The floor and two long sides of a flameproof control box are wanted as one part. Two end plates, 140 mm wide and 90 mm high, stand 270 mm apart; a lid rim is welded on at 90 mm height, and a 4.76 mm mounting plate is welded all round beneath the floor. From the floor's centre, with x along the box, the electronics stand on threaded spacers, the radio directly on the floor: a circuit board on M3 at x −108 and 32, y ±45; a radio on M4 at x 80, y ±52; two isolating barriers on M4 at x 40 and −70, y ±54.5. An explosion inside reaches 8 bar. Yearly need: 100.

Folding floor and sides from one sheet leaves no weld along the bottom edges, where the pressure bends the box most. I use 4.76 mm S235, laser-cut and bent twice to a 5 mm inside radius. The small radius keeps the floor flat out to 60 mm from the centre, so the outermost spacers at 54.5 mm still stand square. The holes are drilled and tapped after bending, from below: the outermost end about 4 mm from the bend, less than twice the sheet's thickness, and if cut beforehand they would be pulled out of round.

Each side is a field about 85 mm high and sees roughly 0.5 × 0.8 × (85/4.76)² = 128 MPa. The floor is 130 mm wide and would reach 300 MPa alone. The mounting plate under it shares the load and brings it to about 150 MPa.

The ten holes are tapped straight through, which gives the threads the whole 4.76 mm. This is allowed only because the welded plate below closes them against flame.

The part in FreeCAD (millimetres):

```python
"""Control trough."""

import FreeCAD as App
import Part
from FreeCAD import Vector

T_BOX = 4.76
NZ = Vector(0, 0, -1)
CONTROL_BOX = (270, 140, 90)
CONTROL_WALL = (T_BOX, 5)
BOARD_AT = (-38, 0)
BOARD_HOLES = [(x, y) for x in (-70, 70) for y in (-45, 45)]
RADIO_X = 80
RADIO_HOLES = [(0, -52), (0, 52)]
BARRIER_XS = (40, -70)
BARRIER_HOLES = [(0, -54.5), (0, 54.5)]


def rounded_block(length, width, height, z, radius):
    """A block centred on x and y, with its two long bottom edges rounded."""
    block = Part.makeBox(length, width, height, Vector(-length / 2, -width / 2, z))
    edges = [e for e in block.Edges
             if abs(e.CenterOfMass.z - z) < 0.001 and abs(e.CenterOfMass.x) < 0.001]
    return block.makeFillet(radius, edges)


def folded(size, thickness, radius):
    """A sheet bent up at both sides into a trough."""
    length, width, height = size
    outer = rounded_block(length, width, height, 0, radius + thickness)
    inner = rounded_block(length, width - 2 * thickness, height, thickness, radius)
    return outer.cut(inner)


def rods(starts, way, d, length):
    return [Part.makeCylinder(d / 2, length, Vector(*p), way) for p in starts]


def holes(shape, starts, way, d, depth):
    return shape.cut(rods(starts, way, d, depth))


def level(points, z):
    return [(p[0], p[1], z) for p in points]


BOARD_POSTS = [(BOARD_AT[0] + x, BOARD_AT[1] + y) for x, y in BOARD_HOLES]
BARRIER_POSTS = [(middle + x, y) for middle in BARRIER_XS for x, y in BARRIER_HOLES]

piece = folded(CONTROL_BOX, *CONTROL_WALL)
piece = holes(piece, level(BOARD_POSTS, T_BOX), NZ, 3, T_BOX)
piece = holes(piece, [(RADIO_X + x, y, T_BOX) for x, y in RADIO_HOLES] + level(BARRIER_POSTS, T_BOX), NZ, 4, T_BOX)

result = piece.removeSplitter()
Part.show(result)
```
